A robot waiter's bent arm looks like plastic, but a hidden core must carry the tray. Origin: the shoulder axis. The core starts at a steel plate 45 mm below it. The upper arm goes straight down to an elbow corner 268 mm below the axis, and the forearm then rises 21° above level. The core ends 321 mm from that corner, at a steel block with a tongue 12.4 × 10 mm in section. The hollow arm's centre line turns the elbow on a 52 mm radius, with about 33 mm free to each side; at the wrist there is 16 mm round the core's axis. At worst one arm takes 150 N down at 472 mm ahead of the axis plus 50 N at 315 mm. Left and right need 400 a year together.

The load bends the upper arm by 150 × 0.472 + 50 × 0.315 = 87 N m. A tube resists this from any side, fits a round arm and can be bent in one piece, with no joint at the elbow.

Half-inch pipe, 21.3 mm outside with a 2.6 mm wall, has a section modulus of 639 mm³. The stress is 136 MPa, against 235 for S235 steel, which also welds well to the plate and block at its ends. Its radius of 10.65 mm fits the 16 mm at the wrist.

The 16.1 mm bore takes the block's tongue, whose diagonal is 15.9 mm, so at nominal size the block centres itself for welding. That leaves only 0.17 mm, which a wall 0.1 mm too thick uses up, and welded pipe has a bead inside as well. So this end is reamed to 16.1 mm, 16 mm deep, before the block goes in; where a pipe's bore is already wider, the welding jig must centre the block.

There is a single bend of 111° on a 52 mm radius, the same as the arm's centre line, so the tube keeps its distance from the shell all round the elbow. The bend lies in one plane, so the same piece turned over serves the other arm.

The model, in FreeCAD:

```python
"""Arm core, as for the right arm. The origin is on the shoulder axis and x runs along the forearm, so the forearm is drawn level; turned up 21° about z, the upper arm hangs straight down."""

import math
import FreeCAD as App
import Part
from FreeCAD import Vector

FOREARM_RISE = 21
UPPER_ARM = 268
ELBOW_R = 52
FOREARM = 236
CORE_D = 21.3
CORE_WALL = 2.6
CORE_FROM = 45
CORE_IN_HAND = 85
ELBOW_TURN = math.radians(90 + FOREARM_RISE)
ELBOW_FROM = UPPER_ARM - ELBOW_R * math.tan(ELBOW_TURN / 2)
WRIST = ELBOW_FROM + ELBOW_R * ELBOW_TURN + FOREARM - (UPPER_ARM - ELBOW_FROM)

down = Vector(math.cos(ELBOW_TURN), -math.sin(ELBOW_TURN), 0)
front = Vector(math.sin(ELBOW_TURN), math.cos(ELBOW_TURN), 0)
top = down * CORE_FROM
elbow = down * ELBOW_FROM
elbow_centre = elbow + front * ELBOW_R
forearm_length = WRIST + CORE_IN_HAND - ELBOW_FROM - ELBOW_R * ELBOW_TURN


def arm_rod(radius):
    """A solid round rod along the arm's centre line, from the top of the core to its tip in the hand."""
    z_axis = Vector(0, 0, 1)
    turn = math.degrees(ELBOW_TURN)
    top_disc = Part.Face(Part.Wire(Part.Circle(top, down, radius).toShape()))
    elbow_disc = top_disc.translated(elbow - top)
    forearm_disc = elbow_disc.rotated(elbow_centre, z_axis, turn)

    upper_arm = top_disc.extrude(elbow - top)
    bend = elbow_disc.revolve(elbow_centre, z_axis, turn)
    forearm = forearm_disc.extrude(Vector(forearm_length, 0, 0))
    return upper_arm.fuse(bend).fuse(forearm).removeSplitter()


core = arm_rod(CORE_D / 2).cut(arm_rod(CORE_D / 2 - CORE_WALL))

result = core.removeSplitter()
Part.show(result)
```
